Between a robot's roll drive and its wrist fork we need a hollow link, 300 a year, that turns ±150° and lets cables through its middle. At the rear it sits on the reducer's output, 97 mm across and 5 mm proud of its case, with twelve M5 threads on a 72 mm circle, and also houses a 30 × 55 × 7 lip seal, which runs on a fixed tube and keeps grease out of the link. The fork's face lies 265 mm in front of the output's face; it has a 100 mm pilot bore, 6 mm deep, four M8 threads at 154 by 76 mm and a 6 mm dowel 63 mm to the side. The link sees 100 N m of peak twist and about 110 N m of static bending at the rear, twice that in hard stops. A straight driver must reach the fork's screws past the reducer, which is 147 mm across.

Stiffness and access shape this link more than strength does. In its slimmest stretch, about 116 mm across with 7 mm walls, 220 N m makes some 4 MPa. The wall is therefore what an A356 sand casting fills safely, and one core forms the whole inside.

The rear end is a floor 12 mm thick with a 3 mm deep recess that centres on the output. The seal's seat is bored from the same side, and a groove there takes an O-ring. The twelve M5 screws go in from the front, through an opening 88 mm wide, before the fork is fitted.

At the front, the section widens into a flange 22 mm thick. Its four M8 holes lie beside the tube, 86 mm from the axis, so a driver passes the reducer's 73.5 mm radius. A 100 mm spigot, 4 mm high, centres the fork and the dowel sets its angle. Both ends are milled, and a 4 mm notch at the rear rim marks the roll axis's zero.

CAD program (FreeCAD, mm):

```python
"""Forearm tube. The origin is the wrist centre, on the roll axis, and y points to the rear: the fork's face lies at y = 240, the reducer's output face at y = 505."""

import math

import FreeCAD as App
import Part
from FreeCAD import Vector

FOREARM_LENGTH = 660  # elbow to the wrist centre
STOCK = 3
DRAFT = 1.5
LEAD_IN = 0.5
SLOPE = math.tan(math.radians(DRAFT))
CLEARANCE = {3: 3.4, 4: 4.5, 5: 5.5, 6: 6.6, 8: 9, 10: 11, 16: 18}
DRILL_POINT = math.tan(math.radians(20))  # 140 degree carbide drills
SLIP = 0.03
GROOVE_WIDTH = 2.7
GROOVE_DEPTH = 1.55
GROOVE_LAND = 0.75
CARRIER_RING = 56  # inside the screws of the greased reducer's output
NOTCH, NOTCH_DEPTH, NOTCH_SUNK = 4, 6, 1.5  # zero notches, a pair at each axis, which the setting key enters together: wide, deep, end's centre inside the rim
# strain wave reducer size 32, hollow, with crossed roller bearing, 54 N m
ROLL_OUT_Z, ROLL_OUT_D, ROLL_OUT_PCD, ROLL_OUT_BOLTS, ROLL_OUT_BOLT = 25, 97, 72, 12, 5
PILOT_DEPTH = 3
ROLL_Y = -130
ROLL_SEAL = (30, 55, 7)
ROLL_SEAL_SUNK = 2
FORK_BACK = 240
FORK_NECK_ROWS = [(160, 81, 58, 18), (243, 87, 58, 18)]
FORK_PILOT, FORK_PILOT_H, FORK_BOLTS, FORK_DOWEL_X = 100, 4, (154, 76), 63
TUBE_ROWS = [(237, 74, 58, 22), (275, 72, 58, 28), (340, 65, 58, 44), (420, 60, 57, 53), (498, 59, 57, 55)]
TUBE_WALL, TUBE_COLLAR_R, TUBE_FLOOR, TUBE_GRIP = 7, 64, 12, 22
TUBE_WAY, TUBE_SEAT, TUBE_SPOT_FACE = 51, 84, 18
FRONT = App.Rotation(Vector(1, 0, 0), 90)  # z points to -y
BACK = App.Rotation(Vector(1, 0, 0), -90)  # z points to +y


def facing(y, way):
    """A place on a face that looks along way."""
    return App.Placement(Vector(0, y, 0), way)


def pos(x, y, z=0):
    return App.Placement(Vector(x, y, z), App.Rotation())


def ring(seat, pcd, count):
    """Places on a bolt circle; they straddle the seat's x axis."""
    turns = [math.radians(180 / count + 360 * k / count) for k in range(count)]
    return [seat * pos(pcd / 2 * math.cos(t), pcd / 2 * math.sin(t)) for t in turns]


def notch_seat(face, rim, turn=0):
    """The floor of a zero notch in a face, at its rim."""
    return face * App.Placement(Vector(), App.Rotation(Vector(0, 0, 1), turn)) * pos(rim - NOTCH_SUNK, 0, -NOTCH_DEPTH)


def corners(seat, across, along):
    return [seat * pos(i * across / 2, j * along / 2) for i, j in ((1, 1), (-1, 1), (-1, -1), (1, -1))]


def outline(points):
    """A face through corners (u, v) or (u, v, corner radius)."""
    turns = []
    for before, here, after in zip([points[-1], *points], points, [*points[1:], points[0]]):
        corner, radius = Vector(here[0], here[1], 0), here[2] if len(here) > 2 else 0
        if not radius:
            turns.append([corner])
            continue
        back = (Vector(before[0], before[1], 0) - corner).normalize()
        on = (Vector(after[0], after[1], 0) - corner).normalize()
        half = back.getAngle(on) / 2
        reach = radius / math.tan(half)
        middle = (back + on).normalize() * (radius / math.sin(half) - radius)
        turns.append([corner + back * reach, corner + middle, corner + on * reach])
    edges = []
    for turn, following in zip(turns, [*turns[1:], turns[0]]):
        if len(turn) == 3:
            edges.append(Part.Arc(*turn).toShape())
        if (turn[-1] - following[0]).Length > 1e-6:
            edges.append(Part.LineSegment(turn[-1], following[0]).toShape())
    return Part.Face(Part.Wire(edges))


def oblong(u0, u1, v0, v1):
    return [(u0, v0), (u1, v0), (u1, v1), (u0, v1)]


def ridged(u0, u1, v0, v1, radius):
    """An oblong whose two sides along the pull lean in from the parting line by the draft."""
    return [
        (u1 + SLOPE * v0, v0, radius),
        (u1, 0),
        (u1 - SLOPE * v1, v1, radius),
        (u0 + SLOPE * v1, v1, radius),
        (u0, 0),
        (u0 - SLOPE * v0, v0, radius),
    ]


def at_x(x, points):
    """The outline in (y, z) at x."""
    place = App.Placement(Vector(x, 0, 0), App.Rotation(Vector(1, 1, 1), 120))
    return outline(points).transformed(place.toMatrix())


def at_y(y, points):
    """The outline in (x, z) at y."""
    return outline(points).transformed(facing(y, FRONT).toMatrix())


def turned(profile, seat):
    """Revolves (radius, height) corners about the seat's z axis."""
    return at_y(0, profile).revolve(Vector(0, 0, 0), Vector(0, 0, 1), 360).transformed(seat.toMatrix())


def rod(place, d, low, high):
    return Part.makeCylinder(d / 2, high - low, Vector(0, 0, low)).transformed(place.toMatrix())


def cleared(place, d, height=2 * STOCK):
    """Spot-faces a round seat: what stands over it is cut away."""
    return rod(place, d, 0, height)


def bored(seat, d, depth, lead=LEAD_IN):
    """A flat-bottomed bore with a lead-in chamfer."""
    return turned([(0, -depth), (d / 2, -depth), (d / 2, -lead), (d / 2 + lead, 0), (0, 0)], seat)


def drilled(place, d, depth):
    """Through holes."""
    return rod(place, d, -depth, 0)


def blind(place, d, depth):
    return turned([(0, 0), (d / 2, 0), (d / 2, -depth), (0, -depth - d / 2 * DRILL_POINT)], place)


def face_groove(pilot, seat):
    """An O-ring's groove in a face that looks along the seat's z."""
    return turned(oblong(pilot / 2 + GROOVE_LAND, pilot / 2 + GROOVE_LAND + GROOVE_WIDTH, -GROOVE_DEPTH, 0), seat)


def zero_notch(seat, height=NOTCH_DEPTH + 2 * STOCK):
    """A notch whose floor is the seat, and which opens along the seat's x."""
    r = NOTCH / 2
    end = Part.Arc(Vector(0, r, 0), Vector(-r, 0, 0), Vector(0, -r, 0)).toShape()
    sides = Part.makePolygon([Vector(0, -r, 0), Vector(2 * NOTCH, -r, 0), Vector(2 * NOTCH, r, 0), Vector(0, r, 0)])
    notch = Part.Face(Part.Wire([end, *sides.Edges])).extrude(Vector(0, 0, height))
    return notch.transformed(seat.toMatrix())


TUBE_END = FOREARM_LENGTH + ROLL_Y - ROLL_OUT_Z
TUBE_REAR, TUBE_FRONT = facing(TUBE_END + PILOT_DEPTH, BACK), facing(FORK_BACK, FRONT)
TUBE_INNER_SEAT = facing(TUBE_END - TUBE_FLOOR, FRONT)
TUBE_BOLTS = ring(TUBE_INNER_SEAT, ROLL_OUT_PCD, ROLL_OUT_BOLTS)
TUBE_FLOOR_FACE, TUBE_NOTCH = TUBE_REAR * pos(0, 0, -PILOT_DEPTH), notch_seat(TUBE_REAR, TUBE_COLLAR_R, -90)
TUBE_FLANGE_BOLTS = corners(facing(FORK_BACK + TUBE_GRIP, BACK), *FORK_BOLTS)
TUBE_DOWEL = TUBE_FRONT * pos(FORK_DOWEL_X, 0)


def tube_section(row, wall=0):
    y, half, high, corner = row
    return at_y(y, ridged(wall - half, half - wall, wall - high, high - wall, corner - wall))


def loft(sections):
    return Part.makeLoft([section.OuterWire for section in sections], True, False, False, 8)


def tube_outside():
    front, (_, half, high, corner) = TUBE_ROWS[0][0], FORK_NECK_ROWS[-1]
    body = loft([tube_section(row) for row in TUBE_ROWS])
    # the flange, whose screws lie beside the tube
    flange = tube_section((front, half, high - 1, corner)).extrude(Vector(0, TUBE_GRIP + 10, 0))
    sides = at_x(-half - 5, ridged(front - 10, FORK_BACK + TUBE_GRIP + STOCK, -high, high, 0))
    flange = flange.common(sides.extrude(Vector(2 * half + 10, 0, 0)))
    collar = turned([(0, -26), (TUBE_COLLAR_R - 12, -26), (TUBE_COLLAR_R, -16, 4), (TUBE_COLLAR_R, STOCK), (0, STOCK)], TUBE_REAR)
    pilot = rod(TUBE_FRONT, FORK_PILOT + 2 * STOCK, 0, FORK_PILOT_H + STOCK)
    return body.fuse(flange).fuse(collar).fuse(pilot).removeSplitter()


def tube_room():
    mouth, floor = FORK_PILOT / 2 - 6, TUBE_END - TUBE_FLOOR - 2
    sections = [tube_section(row) for row in ((FORK_BACK + 12, 61, 50.5, 48), (290, 60, 50.5, 48), (350, 57, 50.5, 47))]
    sections += [tube_section(row, TUBE_WALL) for row in (TUBE_ROWS[3], (floor, *TUBE_ROWS[4][1:]))]
    room = loft(sections)
    room = room.fuse(rod(TUBE_FRONT, 2 * mouth, -20, 15))
    room = room.fuse(rod(TUBE_REAR, TUBE_WAY, -24, 10))
    return room.removeSplitter()


cuts = [
    tube_room(),
    cleared(TUBE_REAR, 2 * TUBE_COLLAR_R + 8),
    bored(TUBE_REAR, ROLL_OUT_D, PILOT_DEPTH),
    bored(TUBE_FLOOR_FACE, ROLL_SEAL[1], ROLL_SEAL[2] + ROLL_SEAL_SUNK),
    face_groove(CARRIER_RING, TUBE_FLOOR_FACE),
    zero_notch(TUBE_NOTCH),
    turned([((FORK_PILOT - SLIP) / 2, 0), (120, 0), (120, 10), (0, 10), (0, FORK_PILOT_H), (FORK_PILOT / 2 - LEAD_IN, FORK_PILOT_H), ((FORK_PILOT - SLIP) / 2, FORK_PILOT_H - LEAD_IN)], TUBE_FRONT),
    cleared(TUBE_INNER_SEAT, TUBE_SEAT),
]
cuts += [cleared(place, TUBE_SPOT_FACE, 200) for place in TUBE_FLANGE_BOLTS]
cuts += [drilled(place, CLEARANCE[ROLL_OUT_BOLT], TUBE_FLOOR + 1) for place in TUBE_BOLTS]
cuts += [drilled(place, CLEARANCE[8], TUBE_GRIP + 1) for place in TUBE_FLANGE_BOLTS]
cuts.append(blind(TUBE_DOWEL, 6, 10))

tube = tube_outside()
for tool in cuts:
    tube = tube.cut(tool)

result = tube.removeSplitter()
Part.show(result)
```
